This member of a painting robot's wrist swings ±135° in an 80 mm wide fork, whose root comes within 66 mm of the bend axis with a blunt tip, 16 mm high, and falls back at 41° from the vertical above and below it, and it carries the tool's gearbox under 30 N m. From the crossing of the bend axis (Y, left) and tool axis (X, forward): on the left a turning Ø44 output with six M4 threads on Ø26 (first at 0°) ends at Y 23.5, inside a fixed Ø62 case that ends at Y 26.5; on the right a fixed Ø35 journal has a 35 × 47 × 7 bearing from Y −25.5 outward, then a 5 mm wide seal; in front the tool gearbox seats at X 56 on six M3 on Ø60 (first at 30°), with a Ø50 spigot 16 mm long and a Ø22 snout back to X 21. Greased mitre gears mesh at the crossing, with their backs 20 mm from it, solvent is wiped over the outside, and 400 are needed a year.

Three sets of bores must meet at one point for the gears to mesh, so I mill the body from a 6061 block, in four set-ups, and paint it.

It is 77 mm wide, which leaves 1.5 mm a side in the fork. The back is round about the bend axis at R42, 24 mm clear of the root. At ±135° the rim of the front flange, 67.7 mm from that axis, passes the root's slope with 2.7 mm to spare.

From the right, a Ø47 seat 13 mm deep takes bearing and seal. Behind it a Ø43 gear room runs on to Y 17. That leaves a 6.5 mm web against the left output, and its six M4 screws go in through the bearing seat. At 30 N m each needs 30 / (6 × 0.15 × 0.013) = 2.6 kN, within reach of a class 12.9 screw.

The front bores are Ø50 for the spigot and Ø26 round the snout. A Ø76 flange on a Ø66 neck carries the tool gearbox, and a plugged M6 hole on top admits grease.

The model, in build123d:

```python
"""Wrist body."""

import math
from typing import NamedTuple
from build123d import *

class Ring(NamedTuple):
    """A bolt circle."""
    pcd: float
    count: int
    screw: int
    start: float = 0

    @property
    def spots(self):
        return [polar(self.pcd / 2, self.start + k * 360 / self.count) for k in range(self.count)]


class Holes(NamedTuple):
    """Like holes that go in from a plane. Kinds: clear, ream, tap (blind) and tap through. Sink: a counterbore's diameter and depth. Fine: a fine thread's pitch."""
    plane: Plane
    spots: list
    d: float
    depth: float
    kind: str = "clear"
    sink: tuple = ()
    fine: float = 0

    @property
    def pitch(self):
        return self.fine or PITCH[self.d]


class Seat(NamedTuple):
    """A stepped bore that goes in from a plane. Steps: (diameter, depth, lead-in chamfer), the widest first."""
    plane: Plane
    steps: list


class Mark(NamedTuple):
    """A zero mark: a round flute in a rim, its bottom at this radius and angle in the plane."""
    plane: Plane
    radius: float
    angle: float
    depth: float


class CupReducer(NamedTuple):
    """A strain wave unit with a cup flexspline. Pairs are diameter and height above the flange's input face."""
    flange: tuple
    bearing: tuple
    output: tuple
    spigot: tuple
    cup: tuple
    bolts: Ring
    output_bolts: Ring
    thread: float
    pilot: float
    ratio: int
    grams: tuple  # circular spline, rollers, flexspline, wave generator
    snout: tuple = ()  # the housing of the input shaft's bearings, on units that have their own shaft
    shaft: tuple = ()
    motor_bolts: Ring = None  # tapped in the input face, on units that run on the motor's shaft


def polar(radius, angle, centre=(0, 0)):
    return centre[0] + radius * math.cos(math.radians(angle)), centre[1] + radius * math.sin(math.radians(angle))


def bearing_of(start, end):
    return math.degrees(math.atan2(end[1] - start[1], end[0] - start[0])) % 360


def flipped(spots):
    return [(u, -v) for u, v in spots]


def up(z, x=0, y=0):
    return Plane((x, y, z), (1, 0, 0), (0, 0, 1))


def left(y, x=0, z=0):
    return Plane((x, y, z), (1, 0, 0), (0, 1, 0))


def right(y, x=0, z=0):
    return Plane((x, -y, z), (1, 0, 0), (0, -1, 0))


def front(x, z=0, y=0):
    return Plane((x, y, z), (0, 1, 0), (1, 0, 0))


LEAD_IN = 0.5
PITCH = {3: 0.5, 4: 0.7, 5: 0.8, 6: 1, 8: 1.25, 10: 1.5, 12: 1.75}
CLEAR = {3: 3.4, 4: 4.5, 5: 5.5, 6: 6.6, 8: 9, 10: 11, 12: 14}
SINK = {3: 6, 4: 8, 5: 10, 6: 11}
MARK_D = 6
B_UNIT = CupReducer((74, 4), (62, 23.5), (44, 26.5), (62, 0), (43, 18), Ring(68, 8, 3), Ring(26, 6, 4), 7, 12, 80, (380, 5, 110, 65), (22, 0), (8, -14))  # size 17, short cup
T_UNIT = CupReducer((68, 5), (50, 11), (36, 13), (50, -16), (35, 4), Ring(60, 6, 3, 30), Ring(20, 6, 3, 30), 7, 12, 50, (310, 5, 80, 60), (22, -35), (8, -48))
PLUG_SEAT = 16
FORK_FLOOR = 46
WRIST_R = 42
WRIST_HALF = 38.5
WRIST_SHOULDER = 38
WRIST_FRONT = 56
WRIST_NOSE_D = 76
WRIST_NECK = (66, 10)
WRIST_PLUG = up(40, 2, 12)
WRIST_BEARING = (35, 47, 7)
WRIST_BEARING_Y = 25.5
WRIST_WEB_Y = 17


def broken(points):
    """A section's corners, with each (r, z, chamfer) replaced by the two ends of its chamfer."""
    out = []
    for before, point, after in zip(points[-1:] + points[:-1], points, points[1:] + points[:1]):
        if len(point) == 2 or not point[2]:
            out.append(tuple(point[:2]))
            continue
        for other in (before, after):
            share = point[2] / math.dist(point[:2], other[:2])
            out.append((point[0] + (other[0] - point[0]) * share, point[1] + (other[1] - point[1]) * share))
    return out


def outline(points, plane=Plane.XY):
    """A polygon; a corner given as (u, v, radius) is rounded."""
    turning = sum(a[0] * b[1] - a[1] * b[0] for a, b in zip(points, points[1:] + points[:1]))
    with BuildSketch(plane) as sketch:
        Polygon(*[p[:2] for p in (points if turning > 0 else points[::-1])], align=None)
        for u, v, radius in (p for p in points if len(p) == 3):
            fillet(sketch.vertices().sort_by_distance((u, v, 0))[0], radius)
    return sketch.sketch


def discs(d, plane=Plane.XY, spots=((0, 0),)):
    with BuildSketch(plane) as sketch:
        with Locations(*spots):
            Circle(d / 2)
    return sketch.sketch


def turned(section, plane=Plane.XY, mode=Mode.ADD):
    """Revolves a half section [(r, z), ...] about the plane's normal."""
    revolve(outline(broken(section), Plane(plane.origin, plane.x_dir, -plane.y_dir)), Axis(plane.origin, plane.z_dir), mode=mode)


def bore(seats):
    for seat in seats.values():
        section, top = [(0, 0)], 0
        for d, depth, lead_in in seat.steps:
            section += [(d / 2 + lead_in, -top)] + [(d / 2, -top - lead_in)] * bool(lead_in) + [(d / 2, -depth)]
            top = depth
        turned(section + [(0, -top)], seat.plane, Mode.SUBTRACT)


def drill(groups):
    for holes in groups.values():
        extrude(discs(holes.d, holes.plane, holes.spots), -holes.depth, mode=Mode.SUBTRACT)
        if holes.kind == "tap":
            extrude(discs(holes.d - holes.pitch, holes.plane, holes.spots), -holes.depth - 2 * holes.pitch, mode=Mode.SUBTRACT)
        if holes.sink:
            extrude(discs(holes.sink[0], holes.plane, holes.spots), -holes.sink[1], mode=Mode.SUBTRACT)


def zero_marks(marks):
    for mark in marks:
        flute = Plane(mark.plane.location * Rot(0, 0, mark.angle) * Pos(mark.radius + MARK_D, 0))
        with BuildSketch(flute) as sketch:
            SlotOverall(2 * MARK_D, MARK_D)
        extrude(sketch.sketch, -mark.depth, mode=Mode.SUBTRACT)


def tapped(plane, ring, depth, kind="tap"):
    return Holes(plane, ring.spots, ring.screw, depth, kind)


def cleared(plane, ring, depth, sunk=0):
    return Holes(plane, ring.spots, CLEAR[ring.screw], depth, sink=(SINK[ring.screw], sunk) if sunk else ())


def plug_seat(plane, depth):
    return Seat(plane.offset(depth), [(PLUG_SEAT, depth, 0)])


B_UNIT_Y = FORK_FLOOR + B_UNIT.flange[1]
B_OUTPUT_Y = B_UNIT_Y - B_UNIT.output[1]
WRIST_SEATS = {
    "B reducer seat": Seat(left(WRIST_HALF), [(B_UNIT.bearing[0] + 2, WRIST_HALF - B_OUTPUT_Y - 2, LEAD_IN), (B_UNIT.output[0], WRIST_HALF - B_OUTPUT_Y, LEAD_IN)]),
    "bearing seat": Seat(right(WRIST_HALF), [(WRIST_BEARING[1], WRIST_HALF - WRIST_BEARING_Y, LEAD_IN), (WRIST_BEARING[1] - 4, WRIST_HALF + WRIST_WEB_Y, 0)]),
    "T reducer seat": Seat(front(WRIST_FRONT), [(T_UNIT.spigot[0], 0.5 - T_UNIT.spigot[1], LEAD_IN), (T_UNIT.snout[0] + 4, WRIST_FRONT - 15, 0)]),
    "plug seat": plug_seat(WRIST_PLUG, 3),
}
WRIST_HOLES = {
    "B reducer": cleared(left(B_OUTPUT_Y), B_UNIT.output_bolts, B_OUTPUT_Y - WRIST_WEB_Y),
    "T reducer": tapped(front(WRIST_FRONT), T_UNIT.bolts, 7),
    "grease plug": Holes(WRIST_PLUG, [(0, 0)], 6, 20, "tap through"),
}
WRIST_MARKS = [Mark(right(WRIST_HALF), WRIST_R - 1, 90, 6)]


def wrist_side(plane=Plane.XY):
    corner = (WRIST_SHOULDER, WRIST_HALF)
    tangent = polar(WRIST_R, bearing_of((0, 0), corner) + math.degrees(math.acos(WRIST_R / math.hypot(*corner))))
    with BuildSketch(plane) as sketch:
        with BuildLine():
            Polyline(tangent, corner, *flipped([corner, tangent]))
            ThreePointArc(tangent, (-WRIST_R, 0), *flipped([tangent]))
        make_face()
    return sketch.sketch


with BuildPart() as wrist:
    extrude(wrist_side(Plane.XZ), WRIST_HALF, both=True)
    extrude(discs(WRIST_NECK[0], front(WRIST_SHOULDER)), WRIST_NECK[1])
    extrude(discs(WRIST_NOSE_D, front(WRIST_FRONT)), WRIST_SHOULDER + WRIST_NECK[1] - WRIST_FRONT)
    bore(WRIST_SEATS)
    drill(WRIST_HOLES)
    zero_marks(WRIST_MARKS)

result = wrist.part
```
